Design the rear wheel of a 16 kg robotic mower, 3,000 a year. Distances run outward along the axle from the shoulder on which the hub seats.

A knurled brass bush, 16 mm across with a 4 mm wide groove round its middle, fills 0 to 22 mm and takes the drive. A washer and an M8 nut, 13 mm across flats, follow it; the thread ends at 34 mm. Nothing should stick out beyond the wheel's outer face, since trunks brush past.

The rubber tyre is 250 mm outside and 45 mm wide, from -13 to 32 mm. Its bore is 214 mm before stretching, with six keyways 4 mm wide, three about each end of one diameter, 15 degrees apart.

The drive's housing, up to 44 mm across, reaches out to -2 mm. Keep the wheel between -20 and 40 mm. It carries 48 N standing, three times that over stones, and 9 N m. It lives in wet grass and sun.

The wheel must hold a stretched tyre and pass 9 N m from a small brass bush, so I mould glass-filled nylon round the bush.

The tyre seat is 218 mm across, which stretches the rubber by about 2%. The tyre lies between the rim's face and a 2.5 mm lip, both 3 mm higher than the seat. Six keys 2 mm high stop it creeping. They all stand parallel to one diameter, because the two mould slides that form the seat draw that way.

A solid rim would sink and warp, so the rim is a channel open at the back, with walls of 2 to 3 mm. Six spokes are hollow from behind too, with 2.5 mm sides and a 3 mm front, and ribs part them at the hub.

The hub starts at 0 mm, 2 mm clear of the drive. The nut sits in a recess 24 mm wide and 13 mm deep, so the thread ends 1 mm below the wheel's face.

The model, in build123d:

```python
"""Rear wheel. Z runs outward along the axle; the shoulder on which the hub seats, the brief's 0 mm, lies at z = 15."""

import math
from build123d import *

WALL = 3
THIN_WALL = 2.5
RIB = 2
DRAFT = 1
CORE_DRAFT = 0.6
CORNER_R = WALL / 2
THIN_CORNER_R = THIN_WALL / 2
ROOT_R = 0.8
RIM_R, RIM_INNER_R, RIM_SEAT_R, WHEEL_W = 112, 93, 109, 50
SPOKES = 6
SPOKE_W = 13
SPOKE_DROP = 8
SPOKE_ROOT_R, HUB_D, HUB_RECESS_D, HUB_BACK, HUB_L = 24, 22, 24, 15, 22
SPOKE_BLEND, SPOKE_EDGE_R = 3, 1.5
HUB_INSERT_D = 16
HUB_INSERT_GROOVE = (14, 4)
TYRE_W = 45
TYRE_AT, RIM_LIP_T = 2, 2.5  # the tyre lies between the rim's face and a lip
KEY_ANGLES = (-15, 0, 15)
KEY_W = 4
KEY_H = 2


def tan(degrees):
    return math.tan(math.radians(degrees))


def polar(radius, degrees, about=(0, 0)):
    return about[0] + radius * math.cos(math.radians(degrees)), about[1] + radius * math.sin(math.radians(degrees))


def both_sides(half):
    """A whole outline from its half on the +y side."""
    return [*half, *((x, -y) for x, y in reversed(half))]


def oblong(front, back, half_width):
    return both_sides([(back, half_width), (front, half_width)])


def centred(length, width, at=(0, 0)):
    return [(x + at[0], y + at[1]) for x, y in oblong(-length / 2, length / 2, width / 2)]


def outline(points, radius=0, grow=0):
    """A polygon with round corners, grown or shrunk all round."""
    with BuildSketch(mode=Mode.PRIVATE) as sketch:
        Polygon(*points, align=None)
        if radius:
            fillet(sketch.vertices(), radius)
        if grow:
            offset(amount=grow, kind=Kind.INTERSECTION)
    face = sketch.face()
    return face if face.normal_at().Z > 0 else -face


def drafted(face, wide_z, narrow_z, draft=DRAFT):
    """The face, at wide_z, drawn up or down to narrow_z with draft."""
    rise = (0, 0, abs(narrow_z - wide_z))
    solid = Solid.extrude_taper(face, rise, draft) if draft else Solid.extrude(face, rise)
    return Pos(0, 0, wide_z) * (solid if narrow_z > wide_z else solid.mirror(Plane.XY))


def peg(d, start_z, end_z, at=(0, 0), draft=0):
    """A cylinder of diameter d at start_z; with draft it narrows toward end_z."""
    plane, length = Plane((*at, start_z), x_dir=(1, 0, 0), z_dir=(0, 0, end_z - start_z)), abs(end_z - start_z)
    return Solid.make_cone(d / 2, d / 2 - length * tan(draft), length, plane) if draft else Solid.make_cylinder(d / 2, length, plane)


def rib(start, end, root_z, tip_z, thickness=RIB):
    """A drafted rib between two points, as thick as given at its root."""
    run = Vector(end) - Vector(start)
    place = Pos((Vector(start) + Vector(end)) / 2) * Rot(0, 0, math.degrees(math.atan2(run.Y, run.X)))
    return place * drafted(outline(centred(run.length, thickness)), root_z, tip_z, CORE_DRAFT)


def turned(profile):
    """A profile (radius, z) revolved about the z axis; a third number rounds that corner."""
    with BuildSketch(mode=Mode.PRIVATE) as side:
        add(outline([corner[:2] for corner in profile]))
        for r, z, radius in (corner for corner in profile if len(corner) == 3):
            fillet(side.vertices().sort_by_distance((r, z, 0))[0], radius)
    return Solid.revolve(Plane.XZ * side.face(), 360, Axis.Z)


ALONG_X = Rot(0, 90, 0)  # lays a piece's z along x; its x then points down


def spoke_star(grow=0):
    points = []
    for k in range(SPOKES):
        tip = [Vector(RIM_INNER_R + 1.5, way * (SPOKE_W / 2 + 0.5)).rotate(Axis.Z, 360 * k / SPOKES) for way in (-1, 1)]
        points += [*((p.X, p.Y) for p in tip), polar(SPOKE_ROOT_R, 360 * (k + 0.5) / SPOKES)]
    with BuildSketch(mode=Mode.PRIVATE) as star:
        add(outline(points, 0, grow))
        fillet(star.vertices().sort_by_distance((0, 0, 0))[:SPOKES], SPOKE_BLEND - grow)
    return star.face()


def spoke_dome(drop=0):
    """The spokes fall back from the hub to the rim."""
    with BuildSketch(mode=Mode.PRIVATE) as side:
        with BuildLine():
            top, edge = (HUB_RECESS_D / 2 + 4, WHEEL_W - drop), (RIM_INNER_R + 4, WHEEL_W - SPOKE_DROP - drop)
            TangentArc(top, edge, tangent=(1, 0))
            Polyline(edge, (edge[0], 0), (0, 0), (0, top[1]), top)
        make_face()
    return Solid.revolve(Plane.XZ * side.face(), 360, Axis.Z)


def hub_insert_body(start_z=0):
    """Knurled, with a groove round its middle that keys it along the axle."""
    r, (groove_d, groove_w) = HUB_INSERT_D / 2, HUB_INSERT_GROOVE
    low, high = (HUB_L - groove_w) / 2, (HUB_L + groove_w) / 2
    return Pos(0, 0, start_z) * turned([(0, 0), (r, 0), (r, low), (groove_d / 2, low), (groove_d / 2, high), (r, high), (r, HUB_L), (0, HUB_L)])


def tyre_keys(seat_r, width, draft=0, reach=KEY_H):
    """Three keys on each half of the rim; they stand along x, the way the mould's slides draw."""
    keys = []
    for x, y in (polar(seat_r, angle) for angle in KEY_ANGLES):
        key = ALONG_X * drafted(outline(centred(width + 2, KEY_W, (-width / 2, y))), x - reach, x + KEY_H, draft)
        keys += [key, Rot(0, 0, 180) * key]
    return keys


face, hub_face, back = WHEEL_W - WALL, HUB_BACK + HUB_L, TYRE_AT - RIM_LIP_T
with BuildPart(mode=Mode.PRIVATE) as hollow:
    add(drafted(spoke_star(-THIN_WALL), HUB_BACK, WHEEL_W))
    add(spoke_dome(WALL), mode=Mode.INTERSECT)
    add([peg(HUB_D, HUB_BACK, WHEEL_W, draft=-CORE_DRAFT), peg(HUB_RECESS_D + 4.5, hub_face - WALL, WHEEL_W, draft=-DRAFT)], mode=Mode.SUBTRACT)
    add([rib((0, 0), polar(SPOKE_ROOT_R + SPOKE_BLEND, 360 * (k + 0.5) / SPOKES), WHEEL_W, HUB_BACK, 2.8) for k in range(SPOKES)], mode=Mode.SUBTRACT)
with BuildPart(mode=Mode.PRIVATE) as pocket:
    add(hollow.solids().sort_by(Axis.X)[-1])
    fillet([edge for edge in pocket.edges() if max((edge @ 0).Z, (edge @ 1).Z) > HUB_BACK + 1], THIN_CORNER_R)
with BuildPart() as wheel:
    add(drafted(spoke_star(), HUB_BACK, WHEEL_W))
    add(spoke_dome(), mode=Mode.INTERSECT)
    chamfer([edge for edge in wheel.edges() if min((edge @ 0).Z, (edge @ 1).Z) > hub_face and edge.geom_type == GeomType.BSPLINE and Vector(edge.center().X, edge.center().Y).length < RIM_INNER_R], SPOKE_EDGE_R)
    add(Rot(0, 0, 180 / SPOKES) * turned([(RIM_INNER_R - 0.5, HUB_BACK), (RIM_INNER_R + 2, HUB_BACK), (RIM_INNER_R + 2, WHEEL_W - 1), (RIM_INNER_R, WHEEL_W - 1)]))
    barrel = wheel.faces().filter_by(GeomType.CONE).sort_by(SortBy.AREA)[-1]
    fillet([edge for edge in barrel.edges() if edge.geom_type != GeomType.LINE and HUB_BACK + 1 < (edge @ 0.5).Z < face], THIN_CORNER_R)
    add([Rot(0, 0, 360 * k / SPOKES) * pocket.part for k in range(SPOKES)], mode=Mode.SUBTRACT)
    add(turned([(RIM_INNER_R - 0.5, HUB_BACK), (RIM_INNER_R - 0.3, 2), (RIM_INNER_R + 2, 2), (RIM_INNER_R + 2.6, face, CORNER_R), (RIM_SEAT_R - 3, face, CORNER_R), (RIM_SEAT_R - 2.5, back), (RIM_R - 0.5, back), (RIM_R, TYRE_AT), (RIM_SEAT_R, TYRE_AT, ROOT_R),
                (RIM_SEAT_R, face, ROOT_R), (RIM_R, face), (RIM_R - 0.05, WHEEL_W - 1), (RIM_R - 1.2, WHEEL_W), (RIM_INNER_R + 1, WHEEL_W), (RIM_INNER_R, WHEEL_W - 1)]))
    add([Pos(0, 0, TYRE_AT) * key for key in tyre_keys(RIM_SEAT_R, TYRE_W, CORE_DRAFT)])
    add([peg(HUB_RECESS_D, WHEEL_W, hub_face, draft=2), hub_insert_body(HUB_BACK)], mode=Mode.SUBTRACT)

result = wheel.part
```
